This is the last gear and output shaft of a steering servo, turning 95° each way with 0.68 N m at stall and 0.22 N m held; 20,000 a year. With z up from the underside of its wheel, it is driven 3.33:1 by a steel pinion of 12 teeth, module 0.4, shifted +0.3, at 10.4 mm centres and toothed from z = −0.15 to 4.5 mm, and runs on a 5 × 8 × 2 mm bearing at z = 0, whose inner ring stands still, and a 6 × 10 × 3 mm one at z = 7; on the pinion's side, only 3.4 mm of radius is free above z = 4.5. It takes a 23-tooth, 5.9 mm horn from z = 11.2 to 14.7 with an M3 screw, a 2 mm stop pin at 5.7 mm radius, and from below a 5.8 mm plug, keyed by a flat 2.4 mm from the axis on the stop pin's side, 1.2 mm thick at z = 2.25, with jaws up to z = 5.85 that turn a sensor shaft.

Wheel and shaft are one piece, so no joint carries the 0.68 N m. I turn it from 7075-T6: light, quick to cut and strong enough. The tooth force is 0.68 / 0.008 = 85 N; over a 4.1 mm face at module 0.4, with a form factor of about 3, that bends the teeth at some 155 MPa.

The wheel has 40 teeth, shifted −0.3 to suit the pinion. They are cut slightly thin, because anodising builds the flanks up.

The lower bearing's outer ring presses into a 7.99 mm recess. The upper inner ring slides onto a 5.992 mm journal against a 6.6 mm shoulder. Recess and journal must be masked for anodising: a 10 µm film would add about 0.01 mm to the journal's diameter, more than its 0.008 mm of play, and take as much off the recess. Above the recess are the plug's flatted seat and a 4.8 mm bore for its jaws. About 1 mm of metal separates that bore from the horn screw's hole.

A hob for the horn spline would run into the journal, so its 23 gaps are half round, drilled first and opened by turning.

The model, in CadQuery:

```python
"""Output gear."""

import cadquery as cq
from math import acos, cos, pi, radians, sin, tan

module, teeth, shift, thin = 0.4, 40, -0.3, 0.025
pitch_d = module * teeth
tip_d = pitch_d + 2 * module * (1 + shift)
root_d = pitch_d - 2 * module * (1.25 - shift)
pressure_angle = 20  # backlash of the servo's whole gear train, felt at this shaft, as anodised: 0.36 degrees in the teeth and 0.14 in the other gears' bores
spline_teeth, spline_d, spline_root_d, spline_z, shaft_top, spline_break = 23, 5.9, 5.25, 38, 41.5, (0.45, 0.3)
flute_d = spline_d - spline_root_d  # a hob would run out into the journal, so the gaps are half round
horn_thread, horn_thread_l, horn_hole_l, horn_sink, horn_point = 3, 5, 7, 3.8, 0.45  # M3 horn screw
output_z = 26.8
output_face = 4.1
output_hub_d = 6.6
upper_bearing, upper_bearing_z = (6, 10, 3), 33.8  # MR106
lower_bearing = (5, 8, 2)  # open MR85
journal_d = upper_bearing[0] - 0.008
lower_seat_d = lower_bearing[1] - 0.01  # N7
ring_relief = 0.25
lower_relief_d = 7
stop_pin_d = 2
stop_pin_r = 5.7
insert_z = output_z + lower_bearing[2] + ring_relief
insert_d = 5.8
insert_flat = 2.4
insert_r = 1.2
insert_h = 1.2
jaw_room_d = 4.8
jaw_room_h = 4


def flatted(d, flat, corner):
    """A round with one flat, which lies at x = flat."""
    return (
        cq.Sketch()
        .circle(d / 2)
        .push([(flat + d / 2, 0)])
        .rect(d, d, mode="s")
        .reset()
        .vertices(">X")
        .fillet(corner)
    )


def toothed():
    """Involute teeth, one of them on +x."""
    alpha, tip, root = radians(pressure_angle), tip_d / 2, root_d / 2
    base = pitch_d / 2 * cos(alpha)
    thickness = module * (pi / 2 + 2 * shift * tan(alpha)) - thin
    step = 2 * pi / teeth

    def at(r, angle):
        return r * cos(angle), r * sin(angle)

    def flank(r, side, middle):
        roll = acos(min(base / r, 1))
        return at(r, middle + side * (thickness / pitch_d + tan(alpha) - alpha - tan(roll) + roll))

    rim = cq.Workplane("XY").moveTo(*flank(root, -1, 0))
    for k in range(teeth):
        middle = k * step
        rim = (
            rim.lineTo(*flank(base, -1, middle))
            .threePointArc(flank((base + tip) / 2, -1, middle), flank(tip, -1, middle))
            .threePointArc(at(tip, middle), flank(tip, 1, middle))
            .threePointArc(flank((base + tip) / 2, 1, middle), flank(base, 1, middle))
            .lineTo(*flank(root, 1, middle))
            .threePointArc(at(root, middle + step / 2), flank(root, -1, middle + step))
        )
    return rim.close()


def output_profile():
    """Radius and height of the output gear's outside, from its underside to the shaft's end."""
    wheel, hub, journal, end = tip_d / 2, output_hub_d / 2, journal_d / 2, spline_d / 2
    shoulder, spline, top = upper_bearing_z - output_z, spline_z - output_z, shaft_top - output_z
    return [
        (wheel, 0),
        (wheel, output_face),
        (hub, output_face),
        (hub, shoulder),
        (journal, shoulder),
        (journal, spline - 0.3),
        (end, spline),
        (end, top - spline_break[1]),
        (end - spline_break[0], top),
    ]


def make_output_gear():
    top, seat, deep, floor = shaft_top - output_z, lower_seat_d / 2, lower_bearing[2], insert_z - output_z

    # Blank, with the horn screw's hole and the recess for the lower bearing and the insert's jaws
    hole = [
        (horn_sink / 2, top),
        (horn_thread / 2, top - (horn_sink - horn_thread) / 2),
        (horn_thread / 2, top - horn_thread_l),
        (1.25, top - horn_thread_l),
        (1.25, top - horn_hole_l),
        (0, top - horn_hole_l - horn_point),
    ]
    recess = [
        (0, floor + jaw_room_h),
        (jaw_room_d / 2, floor + jaw_room_h),
        (jaw_room_d / 2, floor),
        (lower_relief_d / 2, floor),
        (lower_relief_d / 2, deep),
        (seat, deep),
        (seat, 0.3),
        (seat + 0.3, 0),
    ]
    gear = (
        cq.Workplane("XZ")
        .polyline(output_profile() + hole + recess)
        .close()
        .revolve(360, (0, 0, 0), (0, 1, 0))
    )

    # Wheel teeth and horn spline
    gaps = cq.Workplane("XY").circle(tip_d / 2 + 0.5).extrude(output_face).cut(toothed().extrude(output_face))
    flutes = (
        cq.Workplane("XY", origin=(0, 0, top))
        .polarArray(spline_d / 2, 180 / spline_teeth, 360, spline_teeth)
        .circle(flute_d / 2)
        .extrude(spline_z - shaft_top)
    )
    gear = gear.cut(gaps).cut(flutes)

    # Keyed seat of the drive insert and hole for the stop pin
    keyed_seat = (
        cq.Workplane("XY", origin=(0, 0, floor))
        .placeSketch(flatted(insert_d, insert_flat, insert_r))
        .extrude(insert_h)
    )
    stop_pin = cq.Workplane("XY").center(stop_pin_r, 0).circle(stop_pin_d / 2).extrude(output_face)
    return gear.cut(keyed_seat).cut(stop_pin)


result = make_output_gear()
```
